A ring core, 52 outside, 34 inside and 18 high, needs seven turns that carry 63 A at 50 Hz to limit current rise in thyristors; 3,000 chokes are made a year. From the core's centre, with angles clockwise from above and from the first outer strand, a plastic tube 11 across fills the axis, and discs lie 22.5 above and below, whose 2 mm fins reach between the turns from radius 21 to 31, below at 89, 194 and 334° and above at 51, 156 and 271°. The ends go into crimp splices that grip 14 mm of bare 16 mm² conductor: one mouth lies at radius 32, 24° round and 22 up, the other at radius 31, 222° round and 14 up.

Sixteen square millimetres as one solid wire holds its own shape, so no former is needed. I take soft copper, 4.5 bare and 5 over enamel and film: 63/15.9 = 4.0 A/mm². About 0.6 m of it loses 0.0178 x 0.6/15.9 x 63² = 2.7 W.

Such a wire cannot follow the core's square edges. Tape pads the core to a round section 21 across, and the wire bends over it on an inside radius of 10.3, two of its own diameters. The turns are then 30.6 high and fit between the discs.

In the bore the strands lie on radius 9, which leaves 1 mm to the tube. At 35° a turn they are 5.4 apart there, so 0.4 mm remains between them; further out the gaps open and let the fins through.

The wire is threaded by hand and varnished. Both tails turn off in an arc toward their splices and are stripped for 14 mm.

The part in OpenSCAD (millimetres):

```openscad
/* Choke winding. Turns of soft copper wire, enamelled and lapped with white film, bedded in the padding of the core. */

$fn = 144;
eps = 0.01;

TAPE_GAP = 3;
CHOKE_CORE = [17, 26, 18, 2];  // inside, outside, height, edge
CHOKE_COPPER = 4.5;
CHOKE_WIRE = 5;
CHOKE_TURNS = 7;
CHOKE_START = 20;
CHOKE_STEP = -35;
CHOKE_PAD = [(CHOKE_CORE[0] + CHOKE_CORE[1]) / 2, 10.5];  // tape pads the core to a round section, over which the wire bends on two diameters
CHOKE_IN = CHOKE_PAD[0] - 2.5 * CHOKE_WIRE;
CHOKE_OUT = CHOKE_PAD[0] + 2.5 * CHOKE_WIRE;
CHOKE_BOW = norm([CHOKE_OUT - CHOKE_IN * cos(CHOKE_STEP / 2), CHOKE_IN * sin(CHOKE_STEP / 2)]) / 2;
CHOKE_TAILS = [[-90, 14, 22], [160, 22, CHOKE_BOW + 1]];  // heading, run and rise to the splice: from the first strand, from the last strand
BUTT_GRIP = 14;

WIRE_SIDES = 48;
BEND_STEP = 3;  // degrees
up = [0, 0, 1];

// Where the wire passes the core, outside and inside in turn.
posts = [
    for (k = [0 : 2 * CHOKE_TURNS - 1])
        let (r = k % 2 == 1 ? CHOKE_IN : CHOKE_OUT, a = CHOKE_START + k * CHOKE_STEP / 2)
            [r * cos(a), r * sin(a), 0]
];
last = len(posts) - 1;

function direction(heading) = [cos(heading), sin(heading), 0];

// Stations [point, tangent] on an arc that starts at center + e and heads along f.
function bend(center, e, f, angles) = [
    for (a = angles)
        [center + CHOKE_BOW * (cos(a) * e + sin(a) * f), cos(a) * f - sin(a) * e]
];

function half_turn(a, b, side) =
    bend((a + b) / 2, (a - b) / norm(a - b), side * up, [BEND_STEP : BEND_STEP : 180]);

function splice(post, tail) = post + tail[1] * direction(tail[0]) + tail[2] * up;

function corner(post, tail) =
    post + CHOKE_BOW * direction(tail[0]) + (tail[2] - CHOKE_BOW) * up;

d0 = direction(CHOKE_TAILS[0][0]);
d1 = direction(CHOKE_TAILS[1][0]);
path = concat(
    [[splice(posts[0], CHOKE_TAILS[0]), -d0]],
    bend(corner(posts[0], CHOKE_TAILS[0]), up, -d0, [0 : BEND_STEP : 90]),
    [[posts[0], -up]],
    [for (k = [0 : last - 1]) each half_turn(posts[k], posts[k + 1], k % 2 == 1 ? 1 : -1)],
    bend(corner(posts[last], CHOKE_TAILS[1]), -d1, up, [0 : BEND_STEP : 90]),
    [[splice(posts[last], CHOKE_TAILS[1]), d1]]
);

// Turns the normal u of tangent t along with the wire to tangent s.
function carry(u, t, s) = u - (u * s) / (1 + t * s) * (t + s);

module sweep_wire(path, r, n) {
    end = len(path) - 1;
    normals = [
        for (i = 0, u = up; i <= end; u = carry(u, path[i][1], path[min(i + 1, end)][1]), i = i + 1) u
    ];
    points = [
        for (i = [0 : end])
            let (u = normals[i], v = cross(path[i][1], u))
                for (j = [0 : n - 1])
                    path[i][0] + r * (cos(j * 360 / n) * u + sin(j * 360 / n) * v)
    ];
    sides = [
        for (i = [0 : end - 1], j = [0 : n - 1])
            let (a = i * n + j, b = i * n + (j + 1) % n)
                each [[a, a + n, b + n], [a, b + n, b]]
    ];
    caps = [
        [for (j = [0 : n - 1]) j],
        [for (j = [n - 1 : -1 : 0]) end * n + j]
    ];
    polyhedron(points = points, faces = concat(sides, caps), convexity = 10);
}

module ring_section(inside, outside, height, edge) {
    translate([inside, -height / 2])
        offset(r = edge, $fn = 48) offset(delta = -edge)
            square([outside - inside, height]);
}

module padding() {
    difference() {
        rotate_extrude(convexity = 6)
            difference() {
                translate([CHOKE_PAD[0], 0]) circle(r = CHOKE_PAD[1], $fn = 96);
                ring_section(CHOKE_CORE[0], CHOKE_CORE[1], CHOKE_CORE[2], CHOKE_CORE[3]);
            }
        rotate([0, 0, CHOKE_START - CHOKE_STEP])
            translate([CHOKE_PAD[0], 0, CHOKE_CORE[2] / 2])
                cylinder(d = TAPE_GAP, h = 4, center = true, $fn = 48);
    }
}

module bare_end(post, tail) {
    translate(splice(post, tail))
        rotate([0, 0, tail[0]]) rotate([0, 90, 0])
            translate([0, 0, -eps])
                cylinder(d = CHOKE_COPPER, h = BUTT_GRIP + eps, $fn = 48);
}

union() {
    padding();
    sweep_wire(path, CHOKE_WIRE / 2, WIRE_SIDES);
    bare_end(posts[0], CHOKE_TAILS[0]);
    bare_end(posts[last], CHOKE_TAILS[1]);
}
```
